- Purpose: the hollow upright shaft on which a robot's head turns 90° each way, with the head's cables inside.
- Datum: the top face of the upper bearing, heights upward.
- Bearings: two of 40 x 52 x 7 mm, at 0 to -7 and -62 to -69. Their inner rings are 43.8 mm across outside. The shaft comes in from above, by hand.
- Head yoke: sits at +13 on four M4 screws on a 42 mm circle. It is 3 mm sheet with a laser-cut 31.2 mm hole.
- Drive gear: sits against the lower end at -71.2 on four M3 screws on a 34 mm circle, and is centred by a rim of 40.3 mm bore.
- Cables: at least 24 mm clear, with nothing sharp.
- Load: a 3 g knock gives 115 N sideways and 11 N m at the upper bearing.
- 3,000 a year, dry.

The knock loads a bearing with at most 11 / 0.062 + 115 = 292 N, so strength is easy and the bore can be generous. I make it 28 mm, which leaves a 6 mm wall: just enough for the M3 threads, with 1.5 mm of metal on each side.

It is turned from 6061 tube. The seats are 39.975 mm across, a slide fit that retaining compound then locks. A press fit would have to be driven through both bearings. Between the seats the diameter drops by 1 mm, so the sleeve doesn't drag over its whole length.

A 43.5 mm shoulder rests on the upper inner ring alone. Above it the head widens to 51 mm for the four M4 threads. A spigot of 31 mm centres the yoke and stands 4 mm high, 1 mm above the sheet, so the cables rub on a bevelled mouth and not on the laser-cut edge.

The model, in OpenSCAD:

```openscad
// Pan sleeve. Its spigot centres the yoke, and keeps the cables off the yoke's cut edge.
//
// Heights here are from the floor under the robot: the datum, the upper bearing's top face, is at z = 590 (PAN_TOP).

$fn = 96;
eps = 0.01;

PAN_BEARING = [40, 52, 7];  // 6808
PAN_BEARING_Z = [521, 583];
PAN_TOP = PAN_BEARING_Z[1] + PAN_BEARING[2];
SLEEVE_Z = [518.8, 603];
SLEEVE_BORE = 28;
SLEEVE_HEAD = 51;
SLEEVE_SHOULDER = 43.5;
SPIGOT_D = 31;
SPIGOT_H = 4;
GEAR_SCREWS = [for (a = [45:90:315]) 17 * [cos(a), sin(a)]];
YOKE_SCREWS = [for (a = [45:90:315]) 21 * [cos(a), sin(a)]];

SLEEVE_R = (PAN_BEARING[0] - 0.025) / 2;  // it slides into its bearings by hand, with retaining compound
SLEEVE_TOP = SLEEVE_Z[1] + SPIGOT_H;
SLEEVE_RELIEF = [
    [SLEEVE_R + 0.5, PAN_BEARING_Z[0] + 8],
    [SLEEVE_R - 0.5, PAN_BEARING_Z[0] + 11],
    [SLEEVE_R - 0.5, PAN_BEARING_Z[1] - 4],
    [SLEEVE_R + 0.5, PAN_BEARING_Z[1] - 1]
];
SLEEVE_OUTLINE = [
    [SLEEVE_R - 0.5, SLEEVE_Z[0]],
    [SLEEVE_R, SLEEVE_Z[0] + 0.5],
    [SLEEVE_R, PAN_TOP],
    [SLEEVE_SHOULDER / 2, PAN_TOP],
    [SLEEVE_HEAD / 2, PAN_TOP + 2],
    [SLEEVE_HEAD / 2, SLEEVE_Z[1] - 0.5],
    [SLEEVE_HEAD / 2 - 0.5, SLEEVE_Z[1]],
    [SPIGOT_D / 2, SLEEVE_Z[1]],
    [SPIGOT_D / 2, SLEEVE_TOP - 0.4],
    [SPIGOT_D / 2 - 0.4, SLEEVE_TOP]
];
SLEEVE_TAP_L = 9.5;

low = SLEEVE_Z[0];
high = SLEEVE_Z[1];
bore = SLEEVE_BORE / 2;

// Half section of the sleeve, as radius and height.
module section() {
    difference() {
        polygon(concat(SLEEVE_OUTLINE, [
            [bore + 0.7, SLEEVE_TOP],
            [bore, SLEEVE_TOP - 2],
            [bore, low + 0.5],
            [bore + 0.5, low]
        ]));
        polygon(SLEEVE_RELIEF);
    }
}

module sleeve() {
    difference() {
        rotate_extrude() section();
        for (p = YOKE_SCREWS)
            translate([p[0], p[1], high - SLEEVE_TAP_L])
                cylinder(d = 4, h = SLEEVE_TAP_L + eps);
        for (p = GEAR_SCREWS)
            translate([p[0], p[1], low - eps])
                cylinder(d = 3, h = SLEEVE_TAP_L + eps);
    }
}

sleeve();
```
